- Swinging arm that carries the washing head of a facade robot. Datum: its pivot, with "ahead" toward the head.
- The pivot is a cross hub, 25 across and 98.6 long, welded in.
- The head's mounting flange, 180 × 100, is welded on 232.7 ahead.
- Behind the pivot the tail strikes two rubber buffers, 26 across: one at 85, the other at 165. They are placed to suit its thickness.
- A spring lug is welded to the tail's left side, from 122 to 172 behind.
- The tube, with hub and lug, swings between two plates 101 apart; the wider flange stays clear in front of them.
- Loads: 24 N m from the soaked head. A 100 N push on one end of the head, 0.53 m to the side, twists the stalk with 53 N m.
- Wet; 50 a year.

Twist matters more than weight here, and a round tube is the section for it. I choose 80 × 2 mm in 6061-T6. The head's 24 N m stresses it to 24,000 / 9,320 = 2.6 MPa, and the twist to about 3 MPa in shear.

The diameter pays at the hub. The hub passes through both walls, so its welds stand 80 mm apart and share 53 N m as a couple of 660 N. In a 40 mm tube they would see twice that. Between the plates 10.5 mm stays free on each side, which leaves room for the lug.

The tail runs 175 mm behind the pivot, 10 mm past the farther buffer's line. With 232.7 mm ahead the tube is 407.7 mm long.

It is sawn square at both ends and drilled across at 25 mm for the hub. Flange and lug are welded on.

CAD program (build123d, mm):

```python
"""Stalk."""

import math
from build123d import *

def sin(degrees):
    return math.sin(math.radians(degrees))


def cos(degrees):
    return math.cos(math.radians(degrees))


SEAM_Y = 120
STALK_D, STALK_WALL, STALK_LEAN = 80, 2, 28
PIVOT = (SEAM_Y, 1346)
STALK_TAIL = 175
STALK_HUB_D = 25
ROLLER_AT = (-123, 1614)
HOOD_OFF = 107
STALK_REACH = (PIVOT[0] - ROLLER_AT[0]) * sin(STALK_LEAN) + (ROLLER_AT[1] - PIVOT[1]) * cos(STALK_LEAN) - HOOD_OFF
FLANGE = (180, 100, 8)
DOUBLER = (220, 100, 3)
STALK_L = STALK_REACH - FLANGE[2] - DOUBLER[2]


def ring(bore, outside, length):
    with BuildPart() as p:
        with BuildSketch():
            Circle(outside / 2)
            Circle(bore / 2, mode=Mode.SUBTRACT)
        extrude(amount=length)
    return p.part


with BuildPart() as p:
    with Locations((0, 0, -STALK_TAIL)):
        add(ring(STALK_D - 2 * STALK_WALL, STALK_D, STALK_TAIL + STALK_L))
    Cylinder(STALK_HUB_D / 2, STALK_D + 2, rotation=(0, 90, 0), mode=Mode.SUBTRACT)

result = p.part
```
